- Connects a breaker's two opening springs to an arm on its main shaft.
- Datum: the arm's middle plane. The arm is 5 mm thick and has a reamed hole of 5.98 mm, 24 mm from the shaft's axis.
- The springs lie one on each side, with their centrelines 11 mm from the datum. They end in open hooks of 2.2 mm wire, which are slipped on sideways at assembly and must not wander along the part.
- Load: with the contacts closed each spring is stretched by 35 mm at 4.7 N/mm, so it pulls 165 N; with them open, about 75 N.
- Motion: the shaft turns 48° each way, and the hooks rub as it does so. 10,000 operations, greased once.
- 1,500 a year.

One straight pin through the arm carries both springs, so their pulls balance about it. It is turned from 42CrMo4, bought quenched and tempered, because the hooks rub on a narrow line at every operation. It is then zinc-plated.

The pin's middle is 6.02 mm thick for the 5.98 mm hole, to hold by its press fit without a clip. Both end collars are turned down to 5.9 mm, so that the one that goes in first passes freely; at 6.02 mm it would stretch the hole before the middle came to it. The middle's two edges are chamfered by 0.2 mm, because a sharp edge can shave off the 0.02 mm a side that grips. The pin is 31 mm long and the same at both ends, so it can go in either way round.

Two necks, 3 mm wide and 3.5 mm in diameter, are centred 11 mm each side of the middle. They give the 2.2 mm wire 0.8 mm of play, and their shoulders, 1.2 mm high on the outside and 1.26 mm on the inside, keep the hooks from sliding off. A 3 mm collar remains outside each neck.

Bending at the arm's face is 165 x 8.5 / 21 = 67 N/mm². At the neck's inner edge it is 165 x 1.5 / 4.2 = 59 N/mm². Both are low for this steel.

The part in FreeCAD (millimetres):

```python
"""Spring pin. Pressed through its arm, with a neck on each side for an opening spring's hook."""

import FreeCAD as App
import Part
from FreeCAD import Vector

TIGHT = 0.02  # the pin's middle is this much over 6 mm, and its hole is reamed as much under
OPENING_SPRING_X = 11  # to each side of its arm
PIN_NECK = 3.5
NECK_W = 3
COLLAR_D = 5.9  # the end collars pass freely through the arm's hole
PRESS_LEAD = 0.2  # chamfer that leads the middle into the hole without shaving it


def spindle(start, *steps, lead_in=0.4):
    """A turned piece along z from start, in steps of (diameter, length), with both ends chamfered."""
    cylinders = []
    for diameter, length in steps:
        cylinders.append(Part.makeCylinder(diameter / 2, length, Vector(0, 0, start)))
        start += length
    part = cylinders[0].multiFuse(cylinders[1:]).removeSplitter()
    rims = sorted((e for e in part.Edges if isinstance(e.Curve, Part.Circle)), key=lambda e: e.CenterOfMass.z)
    return part.makeChamfer(lead_in, [rims[0], rims[-1]])


end, neck, middle = (COLLAR_D, 3), (PIN_NECK, NECK_W), (6 + TIGHT, 2 * OPENING_SPRING_X - NECK_W)

pin = spindle(-OPENING_SPRING_X - NECK_W / 2 - end[1], end, neck, middle, neck, end)
middle_rims = [e for e in pin.Edges if isinstance(e.Curve, Part.Circle) and abs(e.Curve.Radius - middle[0] / 2) < 1e-6]
result = pin.makeChamfer(PRESS_LEAD, middle_rims)
Part.show(result)
```
